- Near half of a desktop robot's upper arm; 20 a year, remade by schools on 200 mm printer beds.
- Datum: shoulder axis (0, 0), x to the elbow at (130, 0), z across; y = 0 at the seam with the other half, + outward.
- Shoulder: a 15 × 24 × 5 bearing from the seam. Outside, a Ø8 axle enters to y = 13, pulled by an M5 bolt; its bearing's face is at y = 18.
- Elbow: a 20 × 32 × 7 bearing from the seam.
- Other half: M3 screws at (22, 18), (50, 18), (84, 18), (120, 18), (40, −13), (84, −13); Ø3 pins at (0, −18), (122, −18).
- Belt tensioner outside: M3 screws at x 30 and 69, z −8 and 15; a Ø6 post at (53, −2.3) moves ±2.5 in z.
- Switches: pushed by Ø5 rounds at (6.9, −18.8) and (92, 11.5), up to y = 17.
- Elbow stop: 44° wide, centred at 193°, radius 18 to 21.5, up to y = 12.5.
- Bending 0.74 N m.

Two bearings 130 mm apart have to stay in line, so they share one piece. It is a PETG print 175 mm long, with the seam face on the bed so that bending runs along the layers.

The plate is 7 mm thick, 45 mm high at the joints and 40 mm at the waist. At the post's slot, 0.74 N m gives about 0.4 MPa, so the bearings decide the thickness. The elbow bearing is as wide as the plate, so a low boss outside gives its pocket a floor. Both pockets are drawn 0.25 mm deeper, because supported floors print proud.

At the shoulder a boss flares from Ø18 to Ø28 at its root. It holds the axle's end and a brass M5 insert, and stops 0.2 mm short of the outside bearing.

The switch pins and the elbow's stop grow from the same face, so their angles are fixed in one print. There are only two pins, one for each switch: a third, at (0, 13) beside the axle's boss, would meet nothing. Brass inserts take the M3 screws of the other half and the tensioner's clamp.

The model, in OpenSCAD:

```openscad
// Arm plate. Here the seam lies at y = -2 and outward is -y, so the brief's y is -2 - y. Near is outward, far is toward the other half.

$fn = 96;
eps = 0.01;

ARM_L = 130;
LEAN_BACK = 35;
FOLD = 146;  // elbow, from straight
FOLD_BACK = 120;
OVERRUN = 0.25;  // degrees from the end of a range to its stop lug
FIT = 0.1;  // bearing pockets and the axle's hole, on the diameter: they print that much small
RELIEF = 0.3;  // lead-in of the axle's hole
END_FLOAT = 0.2;  // of a shaft between its bearings
ARM_SAG = 0.25;
LEAD = 0.4;  // lead-in chamfers
INSERT_D = 4;
INSERT_HOLE = 5.5;
AXLE_INSERT = [6, 6];
DOWEL_SEAT = 2.98;
DOWEL_L = 10;
// bore, outside, width
B6804 = [20, 32, 7];
B6802 = [15, 24, 5];
B688 = [8, 16, 5];
B623 = [3, 10, 4];
// shoulder bores that touch the outer ring only
LIP_B6804 = 29.5;
LIP_B6802 = 21.8;
LAND_B688 = 10.4;  // shoulder that touches the inner ring only
UPRIGHT_IN = 20;
SPACER_Y = -15;
PITCH = 2;
BELT_BACK = 0.38;
ARM_TEETH = 40;
ARM_BELT_L = 344;
RELAY_BEARING_Y = -7;
ARM_R = 22.5;
ARM_WAIST = -17.5;
WAIST_FROM = 6;
WAIST_TO = 22;
WAIST_R = 30;
ARM_NEAR = -9;
ARM_SEAM = -2;
RIM = 18;
SHELL_SCREWS = [[22, RIM], [50, RIM], [40, -13], [84, RIM], [84, -13], [ARM_L - 10, RIM]];
DOWELS = [[ARM_L - 8, -RIM], [0, -RIM]];  // in the other half the first has a round hole, which keeps the elbow's two bearings in line, and the second a slot
CAM_D = 5;
CAM_Y = -19;
TRUNNION_D = 18;
TRUNNION_ROOT = 5;
SHOULDER_CAM_R = 20;
SHOULDER_CAM_AT = -15;  // with the arm on its stop; below level, so that both screws of the switch lie clear of the arm
ELBOW_STOP_R = [18, 21.5];
ELBOW_STOP_SPAN = 44;
ELBOW_STOP_Y = -14.5;
IDLER_X = 53;
IDLER_TRAVEL = 2.5;
IDLER_SLOT_D = 6.6;
CLAMP_AT = [49.5, 3.5];
CLAMP_SCREWS = [for (a = [-1, 1], b = [-1, 1]) CLAMP_AT + [a * 19.5, b * 11.5]];
ELBOW_BOSS_Y = -10 - ARM_SAG;
// where a cam holds the lever with the joint on its lug: it switches at 6.3 and bottoms at 5.8
SWITCH_PRESSED = 6.05;
SWITCH_TOUCH = 4.5;
ELBOW_SWITCH_AT = [42.5, -3];
NEAR = -1;
FAR = 1;

thick = ARM_SEAM - ARM_NEAR;
elbow = [[ARM_L, 0]];
land = END_FLOAT - UPRIGHT_IN;

function polar(r, angle) = r * [cos(angle), sin(angle)];

function pitch_r(teeth) = teeth * PITCH / (2 * PI);

// Length of the arm's belt, whose lower run the idler lifts.
function belt_length(idler) =
    let (gap = pitch_r(ARM_TEETH) + B623[1] / 2 + BELT_BACK,
         runs = [for (side = [[IDLER_X, idler], [ARM_L - IDLER_X, idler]])
             let (slope = atan2(side[1], side[0]) + asin(gap / norm(side)))
             sqrt(side * side - gap * gap) + gap * slope * PI / 180])
    ARM_L + ARM_TEETH * PITCH + runs[0] + runs[1];

// The idler's height, between two settings, at which a belt of that length is tight.
function taut(length, low, high, rounds = 40) =
    let (mid = (low + high) / 2)
    rounds == 0 ? low
    : belt_length(mid) < length ? taut(length, mid, high, rounds - 1)
    : taut(length, low, mid, rounds - 1);

IDLER = [IDLER_X, taut(ARM_BELT_L, -15, 5)];
BACK_STOP_RISE = 90 - LEAN_BACK - OVERRUN;
SHOULDER_CAM = polar(SHOULDER_CAM_R, SHOULDER_CAM_AT - BACK_STOP_RISE);

elbow_turn = 180 - FOLD - OVERRUN;
cam_x = SWITCH_TOUCH - ELBOW_SWITCH_AT[0];  // from the elbow, along the folded forearm
cam_z = ELBOW_SWITCH_AT[1] - SWITCH_PRESSED - CAM_D / 2;
ELBOW_CAM = [ARM_L + cam_x * cos(elbow_turn) + cam_z * sin(elbow_turn),
             cam_z * cos(elbow_turn) - cam_x * sin(elbow_turn)];

// Outline of the arm, drawn in by inset. Each arc: centre, radius (negative where hollow), outward heading from and to.
function arm_outline(inset = 0) =
    let (lean = atan((ARM_R + ARM_WAIST) / (WAIST_TO - WAIST_FROM)),
         t = WAIST_R * tan(lean / 2),
         arcs = [
             [[WAIST_FROM - t, WAIST_R - ARM_R], WAIST_R, -90, lean - 90],
             [[WAIST_TO + t, ARM_WAIST - WAIST_R], -WAIST_R, lean - 90, -90],
             [[ARM_L - WAIST_TO - t, ARM_WAIST - WAIST_R], -WAIST_R, -90, -90 - lean],
             [[ARM_L - WAIST_FROM + t, WAIST_R - ARM_R], WAIST_R, -90 - lean, -90],
             [[ARM_L, 0], ARM_R, -90, 90],
             [[0, 0], ARM_R, 90, 270]
         ])
    [for (a = arcs)
        let (steps = ceil(abs(a[3] - a[2]) * $fn / 360))
        for (i = [0 : steps])
            a[0] + polar(a[1] - inset, a[2] + (a[3] - a[2]) * i / steps)];

// Places at y whose z points to the near or the far side.
module facing(way, y, spots = [[0, 0]]) {
    for (s = spots)
        translate([s[0], y, s[1]])
            rotate([-90 * way, 0, 0])
                children();
}

// Rises from the place, rooted in the plate.
module boss(d, height) {
    translate([0, 0, -eps])
        cylinder(d = d, h = height + eps);
}

// A hole that goes in against the place's z, with a lead-in.
module bore(d, depth, lead = 0) {
    translate([0, 0, -depth])
        cylinder(d = d, h = depth + eps);
    if (lead > 0)
        translate([0, 0, -lead])
            cylinder(r1 = d / 2, r2 = d / 2 + lead + eps, h = lead + eps);
}

// The flat plate, with its upper rim chamfered.
module blank() {
    rings = [[0, 0], [0, thick - LEAD], [LEAD, thick]];  // inset, height
    n = len(arm_outline());
    polyhedron(
        points = [for (ring = rings) for (p = arm_outline(ring[0])) [p[0], p[1], ring[1]]],
        faces = concat(
            [[for (i = [0 : n - 1]) i]],
            [[for (i = [n - 1 : -1 : 0]) 2 * n + i]],
            [for (k = [0, 1], i = [0 : n - 1])
                let (a = k * n + i, b = k * n + (i + 1) % n)
                each [[a, a + n, b + n], [a, b + n, b]]]
        ),
        convexity = 4
    );
}

module elbow_stop() {
    rotate([0, 0, 180 + (FOLD - FOLD_BACK) / 2 - ELBOW_STOP_SPAN / 2])
        rotate_extrude(angle = ELBOW_STOP_SPAN)
            translate([ELBOW_STOP_R[0], -eps])
                square([ELBOW_STOP_R[1] - ELBOW_STOP_R[0], ARM_NEAR - ELBOW_STOP_Y + eps]);
}

module trunnion() {
    r = TRUNNION_D / 2;
    rotate_extrude()
        polygon([
            [0, -land],
            [LAND_B688 / 2, -land],
            [r, -land - 1],
            [r, TRUNNION_ROOT - ARM_NEAR],
            [r + TRUNNION_ROOT, -ARM_NEAR],
            [r + TRUNNION_ROOT, -ARM_NEAR - eps],
            [0, -ARM_NEAR - eps]
        ]);
}

module idler_slot() {
    translate([0, 0, -thick - eps])
        linear_extrude(thick + 2 * eps)
            hull()
                for (s = [-1, 1])
                    translate([0, s * IDLER_TRAVEL])
                        circle(d = IDLER_SLOT_D);
}

difference() {
    union() {
        facing(NEAR, ARM_SEAM) blank();
        // the elbow's and the shoulder's home cams
        facing(NEAR, ARM_NEAR, [ELBOW_CAM, SHOULDER_CAM]) boss(CAM_D, ARM_NEAR - CAM_Y);
        facing(NEAR, ARM_NEAR, elbow) elbow_stop();
        facing(NEAR, 0) trunnion();  // boss for the near trunnion
        facing(NEAR, ARM_NEAR, elbow) boss(B6804[1] + 6, ARM_NEAR - ELBOW_BOSS_Y);
    }

    // shoulder: axle and relay bearing
    facing(NEAR, land) bore(B688[0] + FIT, SPACER_Y - land, RELIEF);
    facing(NEAR, SPACER_Y) bore(AXLE_INSERT[0], thick + AXLE_INSERT[1]);
    facing(FAR, ARM_SEAM) bore(B6802[1] + FIT, ARM_SEAM - RELAY_BEARING_Y + ARM_SAG, LEAD);
    facing(FAR, RELAY_BEARING_Y - ARM_SAG) bore(LIP_B6802, 0.5);

    // elbow bearing
    facing(FAR, ARM_SEAM, elbow) bore(B6804[1] + FIT, B6804[2] + ARM_SAG, LEAD);
    facing(NEAR, ELBOW_BOSS_Y, elbow) bore(LIP_B6804, thick);

    facing(NEAR, ARM_NEAR, [IDLER]) idler_slot();
    facing(NEAR, ARM_NEAR, CLAMP_SCREWS) bore(INSERT_D, INSERT_HOLE);
    facing(FAR, ARM_SEAM, SHELL_SCREWS) bore(INSERT_D, INSERT_HOLE);
    facing(FAR, ARM_SEAM, DOWELS) bore(DOWEL_SEAT, DOWEL_L / 2, LEAD);
}
```
